Six leads leave the open end of a drone's tubular arm and enter a motor housing. Something must close the tube there, keep splash and grit from passing, and stop the leads from chafing as the arm shakes.

- Tube bore: 36 mm.
- Room along the tube: 11.5 mm, from a cross bolt to the tube's end.
- Leads, measured from the tube's axis as across / up: 4 mm at −11 / 7, −5 / 9, 11 / −7 and 5 / −9; 3 mm at 6 / 11 and −6 / −11.
- The leads may already have their connectors on, so they can't be threaded through endwise.
- It carries no load but the leads' own shaking.
- It must come out by hand for repairs.
- Outdoors, in rain and dust.
- Quantity: 150 a year.

A soft disc can seal the bore and grip the leads with no other piece. I cut it by laser from 4 mm EPDM sheet, which stands weather and needs no mould.

The disc is 36.8 mm across, 0.8 mm more than the bore, so it holds itself in place and still pulls out by hand. Its 4 mm thickness leaves 7.5 mm of the room free for placing it.

Each lead has a hole of its own diameter. A 0.5 mm slit runs from every hole to the rim, so a lead is laid in from the side with its connector on; the bore then presses the slits almost shut. The closest holes keep 2.3 mm of rubber between them. The six holes lie in opposite pairs, so the disc also fits after half a turn.

The model, in CadQuery:

```python
"""Arm plug. Shuts the motor housing off from the arm and grips the leads, which are laid in through its slits"""

import math
import cadquery as cq

TUBE_D = 40
ARM_WALL = 2
ARM_PLUG_T = 4
ARM_PLUG_GRIP = 0.4
ARM_PLUG_SLIT = 0.5
TIP_LEADS = [(4, -11, 7), (4, -5, 9), (3, 6, 11)]  # three of the six leads: diameter, across, up; the other three lie opposite

plug = cq.Workplane("XY").circle(TUBE_D / 2 - ARM_WALL + ARM_PLUG_GRIP).extrude(ARM_PLUG_T)
for d, across, up in TIP_LEADS:
    radius = math.hypot(across, up)
    angle = math.degrees(math.atan2(up, across))
    holes = cq.Workplane("XY").polarArray(radius, angle, 360, 2).circle(d / 2).extrude(ARM_PLUG_T)
    slits = (
        cq.Workplane("XY")
        .polarArray(radius, angle, 360, 2)
        .rect(TUBE_D, ARM_PLUG_SLIT, centered=(False, True))
        .extrude(ARM_PLUG_T)
    )
    plug = plug.cut(holes).cut(slits)

result = plug
```
